Design the catch that holds up the left end of a sliding bar on a baby crib. Take positions from its fixing axis, at the post's inner face; "out" means along the bar.

- It is clamped to the post by a lug with a 16 mm flange, 14.2 mm out. The lug's hexagon, 12.2 mm across flats there, narrows toward the post by 1 degree a side.
- The latched bar is 20 mm wide and its underside is 42 mm below the axis. Its end starts 12 mm out and slopes away upward at 13 degrees.
- Under the bar, behind a 3.5 mm lip, is a pocket 3.6 mm long, 13 mm wide and 3.5 mm deep.
- The bar can be lifted 4 mm. Only then may a push toward the post, of 30 N at most, free it.
- The rising bar must spring the catch aside and be caught.
- The post's front edge is 14 mm in front of the axis; a thumb reaches the catch from there.
- It carries 300 N down. A child's finger must not get behind moving parts from inside the crib.
- 20,000 a year.

Spring, hook and button are one acetal moulding, so there is nothing to assemble. A pad with a hexagonal hole keys it to the lug. From the pad hangs a leaf, 24 mm wide, 1.2 mm thick and 17.6 mm long. Its middle is 13.6 mm out, almost plumb over the bar's lip, so load does not swing the hook open. Direct stress at 300 N is 10.4 MPa. The hook's throat is worked harder and needs a load test.

The hook reaches 6 mm under the bar and ends in a square tooth, 3 mm high. Against the lip it holds until the bar is lifted. It is 6 mm wide, to find the 13 mm pocket with all its play. A slanted facet on the tooth helps it clear the bar as the hook tilts and twists.

The button passes in front of the post. Swinging the hook 14 degrees takes about 4.3 N and strains the leaf's root about 1.1%.

On the crib's side, a fixed wall 1.5 mm from the leaf shuts off the space behind it. With the wall alone, that space is open from below: the hook stands 8.1 mm from the post, and a child's finger of 7 mm can reach up there from inside the crib, under the bar. So the wall has a floor 1.8 mm thick, 1.5 mm under the hook's foot, reaching 10 mm out from the post and forward to the leaf's front edge. The hook swings over it, and the bar's end passes 2 mm from it. Pad and button are hollow, with 1.8 mm outer walls for even moulding.

CAD program (FreeCAD, mm):

```python
"""Left catch. A leaf on a pad. The origin is on the fixing axis at the post's inner face, x points out and z up; only BAR_Z and LUG_Z are heights from the floor. Its hook carries the bar, and its flat underside stops a bar that is upside down."""

import FreeCAD as App
import Part
from FreeCAD import Vector
from math import cos, radians, sin, tan

RAIL_H = 28
BAR_Z, BAR_GAP = 883, 12  # its middle when latched; from the toe of its end to the post
BAR_MITRE = 13  # its ends are the catches' lead-in, and a bar let go short of the click slides off them
LIP = 3.5
LUG_Z, WALL, DRAFT, BORE_DRAFT = 911, 2.5, 1, 0.6
LUG_HEX = 12.2
HEX_PLAY = 0.1
STANDOFF, LEAF_W, LEAF_T = 13, 24, 1.2  # the leaf hangs plumb over the bar's lip, so that load does not swing the hook out
PAD_H, PAD_R, ROOT_R = 16, 3, 0.8
CATCH_WALL, SLEEVE_WALL, CORE_R = 1.8, 1.5, 0.5  # pad and button are hollow behind
HOOK_W, LEDGE_T, HEEL_T, HEEL_RELIEF = 10, 4, 3.2, 1
NOSE_LEAD, NOSE_LEAD_H = 2, 3.5
NOSE_RELIEF, NOSE_TILT, NOSE_TWIST = 1, 16, 5  # a facet keeps the tooth clear of the bar when the button tilts and twists the hook
TOOTH_H, TOOTH_T, TOOTH_PLAY = 3, 1.8, 0.7  # square, so that no push frees it until the bar is lifted
TOOTH_W = 6  # narrower than the ledge, so that it finds its pocket with all the catch's play
GUARD_GAP = 1.5  # beside the leaf, a fixed wall shuts the room behind it off from the child
FLOOR_X = 10  # the wall's floor shuts that room from below: it reaches under the hook's foot, but stays clear of the passing bar
BUTTON_Y, BUTTON_W, BUTTON_H, BUTTON_DEPTH = -21.5, 12, 15, 13  # the thumb's button passes in front of the post
LEAF_FACE = STANDOFF + LEAF_T
LEDGE_Z = BAR_Z - RAIL_H / 2 - LUG_Z
HOOK_TOP, HOOK_FOOT = LEDGE_Z + TOOTH_H, LEDGE_Z - LEDGE_T
GUARD_FOOT = HOOK_FOOT - GUARD_GAP - CATCH_WALL
HEEL_FACE, TOOTH_X = BAR_GAP - TOOTH_PLAY, BAR_GAP + LIP + TOOTH_PLAY
KNEE_Z = HOOK_TOP + (LEAF_FACE - HEEL_FACE) / tan(radians(BAR_MITRE))


def outline(x, corners, inset):
    """The wire at x around counter-clockwise corners (y, z, radius), moved inwards by the inset."""
    points = [Vector(x, y, z) for y, z, _ in corners]
    turns = []
    for i, point in enumerate(points):
        before = (point - points[i - 1]).normalize()
        after = (points[(i + 1) % len(points)] - point).normalize()
        n1, n2 = Vector(1, 0, 0).cross(before), Vector(1, 0, 0).cross(after)
        mitre = (n1 + n2) * (1 / (1 + n1.dot(n2)))
        radius = corners[i][2]
        if radius:
            bend = radius if before.cross(after).x > 0 else -radius  # negative in a re-entrant corner
            centre = point + mitre * bend
            middle = (n1 + n2).normalize()
            turns.append([centre - n * (bend - inset) for n in (n1, middle, n2)])
        else:
            turns.append([point + mitre * inset])
    edges = []
    for i, turn in enumerate(turns):
        edges.append(Part.LineSegment(turns[i - 1][-1], turn[0]).toShape())
        if len(turn) == 3:
            edges.append(Part.Arc(*turn).toShape())
    return Part.Wire(edges)


def drafted(start, end, corners, draft=DRAFT):
    """A solid along x that narrows from start to end."""
    inset = abs(end - start) * tan(radians(draft))
    return Part.makeLoft([outline(start, corners, 0), outline(end, corners, inset)], True, True)


def rectangle(y, z, width, height, radius=0):
    """The corners of a rectangle from its lowest corner."""
    return [(y, z, radius), (y + width, z, radius), (y + width, z + height, radius), (y, z + height, radius)]


def polygon(points):
    """A wire through (x, z) points."""
    return Part.makePolygon([Vector(x, 0, z) for x, z in points])


def arc(x, z, radius, start):
    """A quarter circle in the XZ plane, from the start angle on."""
    return Part.Arc(*[
        Vector(x + radius * cos(radians(a)), 0, z + radius * sin(radians(a)))
        for a in (start, start + 45, start + 90)
    ]).toShape()


def plate(wire, reach):
    """A profile in the XZ plane, extruded by reach to both sides."""
    return Part.Face(wire).translated(Vector(0, -reach, 0)).extrude(Vector(0, 2 * reach, 0))


def catch_socket():
    """The hole through the catch's pad that takes the lug's hexagon."""
    r = (LUG_HEX + HEX_PLAY) / 2 / cos(radians(30))
    corners = [(r * cos(radians(a)), r * sin(radians(a)), 0) for a in range(0, 360, 60)]
    return drafted(LEAF_FACE, 0, corners)


def hook_throat():
    """The room between the heel and the tooth, which takes the bar's lip."""
    heel_r, tooth_r = TOOTH_PLAY, TOOTH_PLAY / 2
    sides = polygon([
        (TOOTH_X, LEDGE_Z + tooth_r),
        (TOOTH_X, HOOK_TOP),
        (HEEL_FACE, HOOK_TOP),
        (HEEL_FACE, LEDGE_Z + heel_r),
    ])
    bottom = polygon([(HEEL_FACE + heel_r, LEDGE_Z), (TOOTH_X - tooth_r, LEDGE_Z)])
    heel = arc(HEEL_FACE + heel_r, LEDGE_Z + heel_r, heel_r, 180)
    tooth = arc(TOOTH_X - tooth_r, LEDGE_Z + tooth_r, tooth_r, 270)
    return plate(Part.Wire(sides.Edges + [heel] + bottom.Edges + [tooth]), HOOK_W)


def catch_front(reach):
    """All that lies before the catch's face, which steps back along the bar's mitre."""
    return plate(
        polygon([
            (LEAF_FACE, reach),
            (LEAF_FACE, KNEE_Z),
            (HEEL_FACE, HOOK_TOP),
            (HEEL_FACE, -reach),
            (reach, -reach),
            (reach, reach),
            (LEAF_FACE, reach),
        ]),
        reach,
    )


half, top, back, nose = LEAF_W / 2, PAD_H / 2, HEEL_FACE - HEEL_T, TOOTH_X + TOOTH_T
root, guard, rear = STANDOFF - 2 * ROOT_R, half + GUARD_GAP, half + GUARD_GAP + CATCH_WALL

# the pad, and the guard that hangs from its rear end, with its floor
catch = drafted(LEAF_FACE, 0, [(-half, -top, 0), (rear, -top, 0), (rear, top, PAD_R), (-half, top, PAD_R)])
catch = catch.fuse(drafted(LEAF_FACE, 0, rectangle(guard, GUARD_FOOT, CATCH_WALL, -GUARD_FOOT)))
catch = catch.fuse(drafted(FLOOR_X, 0, rectangle(-half, GUARD_FOOT, half + (guard + rear) / 2, CATCH_WALL)))

# the hollows on both sides of the socket's sleeve
tip = (LUG_HEX + 2 * SLEEVE_WALL) / 2 / cos(radians(30))
inner = top - CATCH_WALL
waist = tip - inner * tan(radians(30))
left, right = CATCH_WALL - half, rear - CATCH_WALL
for hollow in (
    [(left, -inner), (-waist, -inner), (-tip, 0), (-waist, inner), (left, inner)],
    [(waist, -inner), (right, -inner), (right, inner), (waist, inner), (tip, 0)],
):
    corners = [(y, z, CORE_R) for y, z in hollow]
    catch = catch.cut(drafted(0, LEAF_FACE - CATCH_WALL, corners, BORE_DRAFT))
catch = catch.cut(catch_front(100))

# the leaf, down to the heel
leaf = polygon([
    (STANDOFF, -top - ROOT_R),
    (STANDOFF, KNEE_Z),
    (back, HOOK_TOP),
    (back, LEDGE_Z),
    (back + HEEL_RELIEF, HOOK_FOOT),
    (HEEL_FACE, HOOK_FOOT),
    (HEEL_FACE, HOOK_TOP),
    (LEAF_FACE, KNEE_Z),
    (LEAF_FACE, ROOT_R - top),
    (root, ROOT_R - top),
    (root, -top),
    (STANDOFF - ROOT_R, -top),
])
leaf_root = arc(STANDOFF - ROOT_R, -top - ROOT_R, ROOT_R, 0)
catch = catch.fuse(plate(Part.Wire(leaf.Edges + [leaf_root]), half))

# the ledge and the tooth
for width, end in ((HOOK_W, BAR_GAP + LIP), (TOOTH_W, nose)):
    catch = catch.fuse(drafted(HEEL_FACE, end, rectangle(-width / 2, HOOK_FOOT, width, HOOK_TOP - HOOK_FOOT)))

# the nose's lead-in, from its drafted underside
slope = tan(radians(DRAFT))
lead = polygon([
    (nose, HOOK_FOOT + (nose - HEEL_FACE) * slope + NOSE_LEAD_H),
    (nose - NOSE_LEAD, HOOK_FOOT + (nose - NOSE_LEAD - HEEL_FACE) * slope),
    (nose, HOOK_FOOT),
    (nose, HOOK_FOOT + (nose - HEEL_FACE) * slope + NOSE_LEAD_H),
])
catch = catch.cut(plate(lead, HOOK_W))

# the nose's facet
facet = Vector(1, tan(radians(NOSE_TWIST)), tan(radians(NOSE_TILT)))
catch = catch.cut(Part.makeCylinder(HOOK_W, TOOTH_T, Vector(nose - NOSE_RELIEF, 0, HOOK_TOP), facet))
catch = catch.cut(hook_throat())

# the button and its arm
catch = catch.fuse(
    Part.makeBox(WALL, -half - BUTTON_Y, HOOK_TOP - HOOK_FOOT, Vector(HEEL_FACE - WALL, BUTTON_Y, HOOK_FOOT))
)
button = rectangle(BUTTON_Y - BUTTON_W / 2, HOOK_TOP - BUTTON_H, BUTTON_W, BUTTON_H, CATCH_WALL)
catch = catch.fuse(drafted(HEEL_FACE, HEEL_FACE - BUTTON_DEPTH, button))
core_w, core_h = BUTTON_W - 2 * CATCH_WALL, (BUTTON_H - 3 * CATCH_WALL) / 2
for z in (HOOK_TOP - BUTTON_H + CATCH_WALL, HOOK_TOP - CATCH_WALL - core_h):
    core = rectangle(BUTTON_Y - core_w / 2, z, core_w, core_h, CORE_R)
    catch = catch.cut(drafted(HEEL_FACE - BUTTON_DEPTH, HEEL_FACE - WALL, core))

result = catch.cut(catch_socket()).removeSplitter()
Part.show(result)
```
